Please design the fixed body of a sprung belt tensioner: 100,000 a year, engine front, 120 °C, grit. Datum: pivot axis; z 0 at the arm's front, negative to the engine; angles anticlockwise from the arm with the belt off, seen from the front.

- Engine: face z -30.5; M8 bolts, 105 mm circle, at 31°, 107.5°, 191.5°; open between them to z -65.
- Bushings: bore 34.22 mm, z -6.75 to -35.25. Wave spring: 35 x 42 mm, rear z -40.75.
- End plate: z -6.5 to -4, hole 25.3 mm, 5.6 mm notch at 160° to radius 16.9.
- Coil: 7.14 mm wire, radius 26; end at 270°, z -50.2; 1,615 N there, and outward at 0°.
- Friction lining: radius 33, z -12.7 to -22.
- Seal: bore 70.2 mm, foot z -21.
- Arm: skirt bore 72.7 mm to z -17; pointer at 139.5° to radius 45, rear z -9, read against a belt length mark on the fixed body, 128° to 146.5°; tooth to radius 43.7, 134.5° to 145.5°, stopped there and 30° clockwise; 100 N m.

One A380 die casting holds post, cup, friction ring, ears and stops true to each other, and suits the volume. Pads, the 34 mm journal and the 66 mm friction bore are then milled.

The cup's floor is 5.2 mm thick and ends at z -59, clear of the engine. On it stand a step for the wire's end and a 40° cradle that backs the coil where it pushes outward. The post is cored from behind to keep its walls even.

The friction ring's outside is a 71.6 mm lip. It stretches the seal and reaches into the arm's skirt.

A key cast at 160° stops the end plate from turning, and the post's end is staked to 28 mm over it. The lift stop is scooped out for the top bolt's head. One bolt hole locates, one is free, and a slot sets the angle. With their draft they are still 9 mm wide at the pads.

The part in FreeCAD (millimetres):

```python
"""Housing."""

import math

import FreeCAD as App
import Part
from FreeCAD import Vector

DRAFT = 1.5  # outer walls of the castings
CORE_DRAFT = 3  # pockets
LEAST_DRAFT = 0.5  # faces that fit or drive
SLOPE = math.tan(math.radians(DRAFT))
ARM_PARTING = -9
WEB_BACK = -11.5
SLEEVE_END = -34
TOOTH_TO = 145.5
FLANGE_R = 43.5
LAND_FACE, FLANGE_FACE, HOUSING_PARTING, FLANGE_BACK, PAD_FACE = -18, -19, -26.5, -27.5, -30.5
LAND_FROM, LAND_TO = 69, 158  # the raised part of the flange, which carries the stops
BOLT_CIRCLE_R, EAR_R, RIGHT_WEB_R = 52.5, 9.8, 8.3
EAR_CORNER_R = 4
WAIST_CORNER_R = 1  # the waist is nominally a sharp corner; its bend is so slight that this moves the walls by less than 0.002 mm
RIGHT_EAR, TOP_EAR, LEFT_EAR = 31, 107.5, 191.5
FLANGE_WAIST_R, PAD_R = 49, 9.3
LOCATING_HOLE, TOP_HOLE, SLOT_WIDTH, SLOT_LENGTH, SLOT_ANGLE, HOLE_RIM = 9.7, 11.2, 9.7, 11.2, 21, 0.4  # for M8 bolts
CUP_R, CUP_EDGE = 37.3, -50
CUP_BACK_R, CUP_WALL = 26.5, 5.2
DRUM_R, DRUM_FRONT, DRUM_BACK, DRUM_LEAD = 33, -12, -22.6, 0.5  # friction bore
CHAMBER_R, CHAMBER_CORNER = 32.5, 3.3
LIP_R = 35.8
GROOVE_R, GROOVE_FLOOR = 39.8, -21
RIB_ANGLES, RIB_R, RIB_WIDTH, RIB_END = (141.5, 170.5), 42.6, 9.4, -49
FLANGE_POCKETS, FLANGE_POCKET_DEPTH = [(43, 50, 39, 6.5)], 4.5  # radius, start, arc, width
GROOVE_POCKETS, GROOVE_POCKET_DEPTH = [(37.8, 101, 104, 2.8), (37.8, 16, 20, 2.8)], 3.8
STOP_TOP, STOP_R = -12, 44.5
LIFT_STOP_FROM, LIFT_STOP_TO, BOLT_ROOM_R = 93, 104.5, 10
FREE_STOP_R, FREE_STOP_TO, FREE_STOP_FOOT = 46.3, 154, 160
MARK_R, MARK_FROM, MARK_WIDTH, MARK_HEIGHT = 46.7, 128, 2, 1.2  # belt length mark
JOURNAL_D, JOURNAL_LEAD, POST_FOOT_R = 34, 0.35, 21
SPIGOT_D = 25
POST_HOLE_R, POST_NECK = 5.7, -11
POST_CORE_R, FOOT_CORE_R = 13, 17
HEAD_R, HEAD_FACE, CROWN_R, CROWN_FACE = 14, -3, 11.5, -2.5
STOP_LAP = math.degrees((ARM_PARTING - LAND_FACE) * SLOPE / STOP_R)  # what the draft takes off tooth and stop
PLATE_FACE = -4
PLATE_T = 2.5
PLATE_BACK = PLATE_FACE - PLATE_T
KEY_ANGLES, KEY_WIDTH, KEY_R = (160, 106), 5.6, 14.1  # two of the end plate's notches; a key cast on the post stands in the first, at 160°
BUSH_FLANGE_T = 1.25
WAVE_FITTED = 5.5
POST_SHOULDER = SLEEVE_END - BUSH_FLANGE_T - WAVE_FITTED
WIRE = 7.14
COIL_R = 26
PITCH = 7.4
TURNS = 4.75
FRONT_END = 180  # spring and belt push the pivot the same way, so both bushings bear on one side and share the load
REAR_END = (FRONT_END - 360 * TURNS) % 360
COIL_OUTER_R = COIL_R + WIRE / 2
CUP_FLOOR = WEB_BACK - WIRE - PITCH * TURNS
CUP_BACK = CUP_FLOOR - CUP_WALL
STEP_ARC, STEP_HEIGHT = 20, 6.5  # the steps that take the spring's torque
REST_ANGLES, REST_WIDTH, REST_CORNER_R = (150, 255), 3, 0.8  # seat each end coil
CRADLE_ARC, CRADLE_HEIGHT = 40, 8  # backs the rear coil


def polar(r, angle, center=(0, 0)):
    return center[0] + r * math.cos(math.radians(angle)), center[1] + r * math.sin(math.radians(angle))


def edges_at(body, z):
    """The edges that lie at one level."""
    return [edge for edge in body.Edges if all(abs(v.Z - z) < 0.001 for v in edge.Vertexes)]


def drafted(z, height, draft, arcs):
    """A block that narrows away from its foot.

    The arcs of its outline follow each other anticlockwise, with straight lines between them.
    Each has a center, a radius (negative where the outline is hollow) and the directions it faces at its ends.
    """
    inset = abs(height) * math.tan(math.radians(draft))
    faces, rims = [], ([], [])
    for (center, r, start, end), (next_center, next_r, next_start, _) in zip(arcs, arcs[1:] + arcs[:1]):
        turn = (end - start) % 360 - (360 if r < 0 else 0)
        corners = []
        for rim, level, d in zip(rims, (z, z + height), (0, inset)):
            first, middle, last = [Vector(*polar(r - d, start + turn * t, center), level) for t in (0, 0.5, 1)]
            following = Vector(*polar(next_r - d, next_start, next_center), level)
            rim.append(Part.Arc(first, middle, last).toShape())
            if last.distanceToPoint(following) > 0.001:
                rim.append(Part.makeLine(last, following))
            corners.append((first, last, following))
        (first, last, following), (head_first, head_last, head_following) = corners
        slant = Part.makeLine(first, head_first)
        faces.append(slant.revolve(Vector(*center, z), Vector(0, 0, 1), turn))
        if last.distanceToPoint(following) > 0.001:
            faces.append(Part.Face(Part.makePolygon([last, following, head_following, head_last, last])))
    faces += [Part.Face(Part.Wire(rim)) for rim in rims]
    return Part.makeSolid(Part.makeShell(faces))


def drafted_round(z, height, draft, r, center=(0, 0)):
    head_r = r - abs(height) * math.tan(math.radians(draft))
    return Part.makeCone(r, head_r, abs(height), Vector(*center, z), Vector(0, 0, height))


def slot(length, width, angle, center):
    """Outline of a slot, for a drafted block."""
    run = (length - width) / 2
    return [
        (polar(run, angle, center), width / 2, angle - 90, angle + 90),
        (polar(-run, angle, center), width / 2, angle + 90, angle + 270),
    ]


def rounded_rect(length, width, corner_r, r, angle):
    """Outline of a rectangle that points away from the axis, for a drafted block."""
    x, y = length / 2 - corner_r, width / 2 - corner_r
    return [
        (polar(side * y, angle + 90, polar(r + way * x, angle)), corner_r, angle + turn, angle + turn + 90)
        for way, side, turn in ((1, 1, 0), (-1, 1, 90), (-1, -1, 180), (1, -1, 270))
    ]


def sector(z, r_in, r_out, start, end, inset=0):
    """Part of a ring, with all its sides moved in by the inset."""
    r_in, r_out, middle = r_in + inset, r_out - inset, (start + end) / 2
    turn_in, turn_out = (math.degrees(math.asin(inset / r)) for r in (r_in, r_out))
    a = Vector(*polar(r_in, start + turn_in), z)
    b = Vector(*polar(r_out, start + turn_out), z)
    c = Vector(*polar(r_out, end - turn_out), z)
    d = Vector(*polar(r_in, end - turn_in), z)
    return Part.Wire(
        [
            Part.makeLine(a, b),
            Part.Arc(b, Vector(*polar(r_out, middle), z), c).toShape(),
            Part.makeLine(c, d),
            Part.Arc(d, Vector(*polar(r_in, middle), z), a).toShape(),
        ]
    )


def drafted_sector(z, height, draft, r_in, r_out, start, end):
    """A block on part of a ring, which narrows away from its foot."""
    inset = abs(height) * math.tan(math.radians(draft))
    foot = sector(z, r_in, r_out, start, end)
    head = sector(z + height, r_in, r_out, start, end, inset)
    return Part.makeLoft([foot, head], True, True)


def arc_slots(z, slots, height):
    """Drafted cores of arc-shaped pockets: a part of a ring with half a cone at each end."""
    cores = []
    for r, start, arc, width in slots:
        mouth, end = width / 2, start + arc
        cores.append(
            drafted(
                z,
                height,
                CORE_DRAFT,
                [
                    ((0, 0), r + mouth, start, end),
                    (polar(r, end), mouth, end, end + 180),
                    ((0, 0), mouth - r, end + 180, start + 180),
                    (polar(r, start), mouth, start + 180, start + 360),
                ],
            )
        )
    return cores


def turned(points, rounds=(), start=0):
    """A body of revolution; rounds lists corners of its half section with their radii, start is the angle of its seam."""
    radii = dict(rounds)
    corners = [Vector(*polar(x, start), z) for x, z in points]
    stops = []
    for i, corner in enumerate(corners):
        r = radii.get(points[i])
        if r is None:
            stops.append([corner])
            continue
        back = (corners[i - 1] - corner).normalize()
        ahead = (corners[(i + 1) % len(corners)] - corner).normalize()
        half = back.getAngle(ahead) / 2
        run = r / math.tan(half)
        middle = (back + ahead).normalize() * (r / math.sin(half) - r)
        stops.append([corner + back * run, corner + middle, corner + ahead * run])
    edges = []
    for last, stop in zip(stops[-1:] + stops[:-1], stops):
        edges.append(Part.makeLine(last[-1], stop[0]))
        if len(stop) > 1:
            edges.append(Part.Arc(*stop).toShape())
    return Part.Face(Part.Wire(edges)).revolve(Vector(0, 0, 0), Vector(0, 0, 1), 360)


def spring_seat(z, way, end, step, inner_r, outer_r):
    """The step that a wire's end pushes on, and the rests under its end coil; way is 1 on the cup's floor, -1 on the arm's web."""
    middle = step - way * STEP_ARC / 2
    seat = [
        drafted_sector(
            z, way * STEP_HEIGHT, LEAST_DRAFT, inner_r, outer_r, middle - STEP_ARC / 2, middle + STEP_ARC / 2
        )
    ]
    rest_r = COIL_R + 2.5
    for angle in REST_ANGLES:
        rest = rounded_rect(
            rest_r - inner_r, REST_WIDTH, REST_CORNER_R, (inner_r + rest_r) / 2, end + way * angle
        )
        seat.append(drafted(z, way * (PITCH * angle / 360 - 0.05), CORE_DRAFT, rest))
    return seat


def tangent(a, r_a, b, r_b):
    """Angle at which the outer tangent touches two circles that follow each other anticlockwise."""
    x, y = b[0] - a[0], b[1] - a[1]
    return math.degrees(math.atan2(y, x) - math.acos((r_a - r_b) / math.hypot(x, y)))


EARS = [polar(BOLT_CIRCLE_R, a) for a in (RIGHT_EAR, TOP_EAR, LEFT_EAR)]


def post_key():
    """It stays inside the journal, so that arm and bushings pass over it."""
    width = KEY_WIDTH - 0.1
    center = polar(KEY_R - 0.3 - 1.5, KEY_ANGLES[0])
    return drafted(PLATE_BACK, HEAD_FACE - PLATE_BACK, DRAFT, slot(3 + width, width, KEY_ANGLES[0], center))


right, top, left = EARS
waist, hub = polar(FLANGE_WAIST_R + WAIST_CORNER_R, LAND_FROM), (0, 0)

# Flange: a ring with three ears, a raised land for the stops, and pads for the bolts
to_right = tangent(hub, FLANGE_R, right, RIGHT_WEB_R)
to_waist = tangent(right, RIGHT_WEB_R, waist, -WAIST_CORNER_R)
to_top = tangent(waist, -WAIST_CORNER_R, top, EAR_R)
to_left = tangent(top, EAR_R, left, EAR_R)
to_hub = tangent(left, EAR_R, hub, FLANGE_R)
corner_turn = math.degrees(math.acos((RIGHT_WEB_R + EAR_CORNER_R) / (EAR_R + EAR_CORNER_R)))
ear_from, ear_to = to_right - corner_turn, to_waist + corner_turn
outline = [
    (polar(EAR_R + EAR_CORNER_R, ear_from, right), -EAR_CORNER_R, to_right, ear_from),
    (right, EAR_R, ear_from, ear_to),
    (polar(EAR_R + EAR_CORNER_R, ear_to, right), -EAR_CORNER_R, ear_to, to_waist),
    (waist, -WAIST_CORNER_R, to_waist, to_top),
    (top, EAR_R, to_top, to_left),
    (left, EAR_R, to_left, to_hub),
    (hub, FLANGE_R, to_hub, to_right),
]
housing = drafted(HOUSING_PARTING, LAND_FACE - HOUSING_PARTING, DRAFT, outline)
housing = housing.makeFillet(0.8, edges_at(housing, LAND_FACE))
lowered = Part.Face(sector(FLANGE_FACE, 1, 2 * BOLT_CIRCLE_R, LAND_TO, LAND_FROM + 360)).extrude(
    Vector(0, 0, LAND_FACE - FLANGE_FACE)
)
for ear in (right, left):
    lowered = lowered.cut(Part.makeCylinder(EAR_R - 0.4, LAND_FACE - FLANGE_FACE, Vector(*ear, FLANGE_FACE)))
housing = housing.cut(lowered)
housing = housing.fuse(drafted(HOUSING_PARTING, FLANGE_BACK - HOUSING_PARTING, CORE_DRAFT, outline))
housing = housing.multiFuse(
    [drafted_round(FLANGE_BACK, PAD_FACE - FLANGE_BACK, CORE_DRAFT, PAD_R, ear) for ear in EARS]
)
for core in arc_slots(FLANGE_BACK, FLANGE_POCKETS, FLANGE_POCKET_DEPTH):
    housing = housing.cut(core.makeFillet(1.5, edges_at(core, FLANGE_BACK + FLANGE_POCKET_DEPTH)))

# Stop at full lift, scooped out for the top bolt's head
lift_stop = drafted_sector(
    LAND_FACE, STOP_TOP - LAND_FACE, DRAFT, GROOVE_R - 1, STOP_R, LIFT_STOP_FROM, LIFT_STOP_TO + STOP_LAP
)
bolt_room = drafted_round(LAND_FACE, STOP_TOP - LAND_FACE, -DRAFT, BOLT_ROOM_R, top)
housing = housing.fuse(lift_stop.cut(bolt_room))

# Stop with the belt off, and the belt length mark
face, lean = TOOTH_TO - STOP_LAP, math.degrees((STOP_TOP - FLANGE_FACE) * SLOPE / STOP_R)
stop_foot = [
    polar(GROOVE_R - 1, face),
    polar(FREE_STOP_R + 2, face),
    polar(FREE_STOP_R + 3, FREE_STOP_FOOT),
    polar(GROOVE_R - 1, FREE_STOP_FOOT),
]
stop_head = [
    polar(GROOVE_R - 1, face + lean),
    polar(FREE_STOP_R, face + lean),
    polar(FREE_STOP_R, FREE_STOP_TO),
    polar(GROOVE_R - 1, FREE_STOP_TO + 2),
]
housing = housing.fuse(
    Part.makeLoft(
        [
            Part.makePolygon([Vector(x, y, z) for x, y in points + points[:1]])
            for points, z in ((stop_foot, FLANGE_FACE), (stop_head, STOP_TOP))
        ],
        True,
        True,
    )
)
housing = housing.fuse(
    drafted_sector(
        LAND_FACE,
        MARK_HEIGHT,
        3 * CORE_DRAFT,
        MARK_R - MARK_WIDTH / 2,
        MARK_R + MARK_WIDTH / 2,
        MARK_FROM,
        TOOTH_TO + 1,
    )
)

# Cup with its two ribs
root_r = CUP_R + (FLANGE_BACK - CUP_EDGE) * SLOPE
housing = housing.fuse(
    turned(
        [
            (0, CUP_BACK),
            (CUP_BACK_R, CUP_BACK),
            (CUP_R, CUP_EDGE),
            (root_r, FLANGE_BACK),
            (root_r + 1.2, FLANGE_BACK),
            (root_r + 1.2, HOUSING_PARTING),
            (0, HOUSING_PARTING),
        ],
        [((CUP_BACK_R, CUP_BACK), 2), ((CUP_R, CUP_EDGE), 2), ((root_r, FLANGE_BACK), 1)],
        RIB_ANGLES[0],
    )
)
for angle in RIB_ANGLES:
    rib = rounded_rect(RIB_WIDTH, RIB_WIDTH, 2, RIB_R - RIB_WIDTH / 2, angle)
    housing = housing.fuse(drafted(FLANGE_BACK, RIB_END - FLANGE_BACK, DRAFT, rib))

# Groove for the seal, and the lip that carries the friction bore into the arm's skirt
housing = housing.fuse(
    Part.makeCylinder((LIP_R + GROOVE_R) / 2, DRUM_FRONT - GROOVE_FLOOR, Vector(0, 0, GROOVE_FLOOR))
)
groove_lean = (ARM_PARTING - GROOVE_FLOOR) * SLOPE
housing = housing.cut(
    turned(
        [
            (LIP_R, GROOVE_FLOOR),
            (GROOVE_R, GROOVE_FLOOR),
            (GROOVE_R + groove_lean, ARM_PARTING),
            (LIP_R - groove_lean, ARM_PARTING),
        ],
        [((LIP_R, GROOVE_FLOOR), 0.5), ((GROOVE_R, GROOVE_FLOOR), 0.5)],
    )
)
for core in arc_slots(GROOVE_FLOOR, GROOVE_POCKETS, -GROOVE_POCKET_DEPTH):
    housing = housing.cut(core)

# Spring chamber round the post
floor_r, foot_r = CHAMBER_R + (CUP_FLOOR - DRUM_BACK) * SLOPE, POST_FOOT_R + (POST_SHOULDER - CUP_FLOOR) * SLOPE
housing = housing.cut(
    turned(
        [
            (0, DRUM_FRONT),
            (0, POST_SHOULDER),
            (POST_FOOT_R, POST_SHOULDER),
            (foot_r, CUP_FLOOR),
            (floor_r - CHAMBER_CORNER, CUP_FLOOR),
            (floor_r, CUP_FLOOR + CHAMBER_CORNER),
            (CHAMBER_R, DRUM_BACK),
            (DRUM_R, DRUM_BACK),
            (DRUM_R, DRUM_FRONT - 2 * DRUM_LEAD),
            (DRUM_R + DRUM_LEAD, DRUM_FRONT),
        ],
        [
            ((floor_r - CHAMBER_CORNER, CUP_FLOOR), 3),
            ((floor_r, CUP_FLOOR + CHAMBER_CORNER), 3),
            ((foot_r, CUP_FLOOR), 3),
        ],
        REAR_END - STEP_ARC / 2,
    )
)

# Seat for the spring, and the cradle that its coil bears on a quarter turn from the end
for body in spring_seat(CUP_FLOOR, 1, REAR_END, REAR_END, POST_FOOT_R - 1, CHAMBER_R):
    housing = housing.fuse(body)
housing = housing.fuse(
    drafted_sector(
        CUP_FLOOR,
        CRADLE_HEIGHT,
        DRAFT,
        COIL_OUTER_R - WIRE / 2 * SLOPE,
        CHAMBER_R,
        REAR_END + 90 - CRADLE_ARC / 2,
        REAR_END + 90 + CRADLE_ARC / 2,
    )
)

# Post, with the key that is cast on its shoulder, and its head staked over the end plate
housing = housing.fuse(
    turned(
        [
            (0, POST_SHOULDER),
            (JOURNAL_D / 2, POST_SHOULDER),
            (JOURNAL_D / 2, PLATE_BACK - 3 * JOURNAL_LEAD),
            (JOURNAL_D / 2 - JOURNAL_LEAD, PLATE_BACK),
            (SPIGOT_D / 2, PLATE_BACK),
            (SPIGOT_D / 2, PLATE_FACE),
            (HEAD_R, PLATE_FACE),
            (HEAD_R, HEAD_FACE),
            (CROWN_R + 0.3, HEAD_FACE),
            (CROWN_R, CROWN_FACE),
            (0, CROWN_FACE),
        ],
        start=KEY_ANGLES[0],
    )
)
housing = housing.fuse(post_key())
housing = housing.cut(
    turned(
        [
            (0, CROWN_FACE),
            (0, CUP_BACK),
            (FOOT_CORE_R, CUP_BACK),
            (FOOT_CORE_R - 0.4, POST_SHOULDER - 5),
            (POST_CORE_R, POST_SHOULDER - 2),
            (POST_CORE_R - 1, POST_NECK - 1),
            (POST_HOLE_R - 0.3, POST_NECK),
            (POST_HOLE_R, CROWN_FACE),
        ],
        [
            ((FOOT_CORE_R - 0.4, POST_SHOULDER - 5), 2),
            ((POST_CORE_R, POST_SHOULDER - 2), 2),
            ((POST_CORE_R - 1, POST_NECK - 1), 2),
        ],
    )
)

# Bolt holes: one locates, one is free, and the slot sets the angle
for hole in (
    drafted_round(LAND_FACE, PAD_FACE - LAND_FACE, DRAFT, LOCATING_HOLE / 2, left),
    drafted_round(LAND_FACE, PAD_FACE - LAND_FACE, DRAFT, TOP_HOLE / 2, top),
    drafted(LAND_FACE, PAD_FACE - LAND_FACE, DRAFT, slot(SLOT_LENGTH, SLOT_WIDTH, SLOT_ANGLE, right)),
):
    housing = housing.cut(hole)
housing = housing.removeSplitter()


def is_hole_rim(edge):
    start = edge.Vertexes[0]
    return any(math.hypot(start.X - x, start.Y - y) < TOP_HOLE / 2 + 0.1 for x, y in EARS)


housing = housing.makeFillet(HOLE_RIM, [edge for edge in edges_at(housing, LAND_FACE) if is_hole_rim(edge)])

# Floors of the groove's pockets
housing = housing.makeFillet(0.8, edges_at(housing, GROOVE_FLOOR - GROOVE_POCKET_DEPTH))

result = housing
Part.show(result)
```
